- Wearing sleeve in the bore of a magnetizing coil. It guides an ejector and sets the height at which a magnet disc is pulsed.
- Heights count from the top of the deck, in mm, along the bore's axis.
- Around it: coil former, bore 60, from 1 to 100; an end plate with a 64 bore, top face at 101; a top plate with a 60 hole, from 117 to 123.
- Inside it: a nest 55.5 across, which slides up 80. At rest the nest's 20 thick floor carries the disc, 20 high.
- The coil's middle is at 50.5. The disc's middle must be 1 above it, so that the pulse pulls the disc down, with about 40 N.
- A 20 mm rod hangs from the nest. The 28 mm hub of its knob must stop the stroke at height 0.
- Strong pulsed field, 20 to 65 °C, no grease, abrasive splinters. It must be replaceable from above.
- 40 a year.

Metal in this bore would carry eddy currents, and the nest has to slide dry. Acetal does both jobs and turns well from bar.

The floor's height follows from the disc: 50.5 + 1 - 10 - 20 = 21.5 mm. I leave the floor solid down to height 0, so its underside stops the knob's hub and its 20.5 mm hole guides the rod over more than a rod's diameter.

The 56 mm bore gives the nest 0.5 mm of play. The outside is 59.5 mm, which leaves a wall of 1.75 mm. Warmed by 45 K it grows 59.5 x 0.00011 x 45 = 0.3 mm, so it still comes out of the 60 mm former.

A 68 mm collar hangs the liner on the end plate, which it overlaps by 2 mm all round. The top plate's smaller hole keeps it from being pushed out. The collar ends 1.5 mm below that plate, so the plate seats on its own frame and doesn't squeeze the liner.

The top is flush at 123 mm, with a 0.5 mm chamfer to lead the nest in.

The part in OpenSCAD (millimetres):

```openscad
// Liner. Its floor puts the blank just above the coil's middle, so that the pulse pulls it down into the nest.

$fn = 96;

PANEL_T = 6;
FRAME_H = 117;
BORE_D = 60;
SPIRAL_L = 30;
SEPARATOR_T = 4;
THERMAL_PAD_T = 0.5;
CHEEK_T = 15;
COIL_L = 2 * SPIRAL_L + SEPARATOR_T;
PLATE_T = 3;
PLATE_Z = COIL_L / 2 + THERMAL_PAD_T;  // these three count from the coil's middle
CHEEK_Z = PLATE_Z + PLATE_T;
COIL_H = CHEEK_Z + CHEEK_T;
LINER_D = BORE_D - 0.5;  // the liner grows 0.3 when hot
LINER_BORE = 56;
EDGE = 0.5;
LINER_L = FRAME_H + PANEL_T;
COLLAR_D = 68;
COLLAR_PLAY = 1.5;
BLANK_H = 20;
BLANK_RISE = 1;
NEST_FLOOR = 20;
ROD_HOLE = 20.5;
COLLAR_FROM = 2 * COIL_H;
COLLAR_TO = FRAME_H - COLLAR_PLAY;
LINER_FLOOR = COIL_H + BLANK_RISE - BLANK_H / 2 - NEST_FLOOR;
eps = 0.01;

module body() {
    cylinder(h = EDGE, r1 = LINER_D / 2 - EDGE, r2 = LINER_D / 2);
    translate([0, 0, EDGE])
        cylinder(h = LINER_L - EDGE, d = LINER_D);
    translate([0, 0, COLLAR_FROM])  // trapped between the upper cheek and the top plate
        cylinder(h = COLLAR_TO - COLLAR_FROM, d = COLLAR_D);
}

module bore() {
    translate([0, 0, -eps])
        cylinder(h = LINER_FLOOR + 2 * eps, d = ROD_HOLE);
    translate([0, 0, LINER_FLOOR])
        cylinder(h = LINER_L - LINER_FLOOR + eps, d = LINER_BORE);
    translate([0, 0, LINER_L - EDGE])
        cylinder(h = EDGE + eps, r1 = LINER_BORE / 2, r2 = LINER_BORE / 2 + EDGE + eps);
}

difference() {
    body();
    bore();
}
```
